Hot meals travel in a thin plastic tub inside a delivery robot, and this piece slows the heat that leaves through the tub's floor. The underside is flat over 225 × 235 mm, then curves up with a 32 mm radius; 16 mm below it stands a computer with a cooling fan on top, which needs air. Food may be 50 °C warmer than the space below, the piece carries no load, and 250 robots a year take one each.

Only thickness and area matter here. Of the 16 mm gap I give 8 mm to foam and leave 8 mm for the fan's air. With a conductivity of 0.035 W/mK, the floor then loses 0.035 / 0.008 × 0.055 × 50 = 12 W at the start of a trip. Thicker foam would keep the food warmer but choke the computer.

The pad is 230 × 240 mm, so it runs 2.5 mm past the flat on each side. The curve has risen only 0.1 mm there, and soft foam follows that.

It is a plain rectangle with 12 mm corners, which a steel-rule die cuts from sheet in one stroke. With no load to carry, it is simply bonded to the tub and needs no holes.

The part in build123d (millimetres):

```python
"""Floor insulation."""

import math
from build123d import *

FOAM = 8


def rect(u0, u1, v0, v1, r=0):
    (u0, u1), (v0, v1) = sorted((u0, u1)), sorted((v0, v1))
    return [(u0, v0, r), (u1, v0, r), (u1, v1, r), (u0, v1, r)]


def centred(w, h, r=0, at=(0, 0)):
    return rect(at[0] - w / 2, at[0] + w / 2, at[1] - h / 2, at[1] + h / 2, r)


def outline(corners, grow=0):
    """A face from corners (u, v) or (u, v, radius), moved outward by grow."""
    spots = [Vector(c[0], c[1]) for c in corners]
    if sum(a.cross(b).Z for a, b in zip(spots, spots[1:] + spots[:1])) < 0:
        return outline(corners[::-1], grow)
    turns = []
    for k, spot in enumerate(spots):
        come, go = (spot - spots[k - 1]).normalized(), (spots[(k + 1) % len(spots)] - spot).normalized()
        half = math.atan2(come.cross(go).Z, come.dot(go)) / 2
        spot = spot + (come + go).cross(Vector(0, 0, 1)).normalized() * (grow / math.cos(half))
        r = corners[k][2] if len(corners[k]) > 2 else 0
        r = r and max(r + grow * math.copysign(1, half), 0.3)
        reach = r * abs(math.tan(half))
        turns.append((spot - come * reach, r and spot + (go - come).normalized() * (r / math.cos(half) - r), spot + go * reach))
    edges = []
    for (start, middle, end), after in zip(turns, turns[1:] + turns[:1]):
        if (end - start).length > 1e-6:
            edges.append(Edge.make_three_point_arc(start, middle, end))
        if (after[0] - end).length > 1e-6:
            edges.append(Edge.make_line(end, after[0]))
    return Face(Wire(edges))


corners = centred(230, 240, 12)

with BuildPart() as part:
    extrude(outline(corners), amount=FOAM)

result = part.part
```
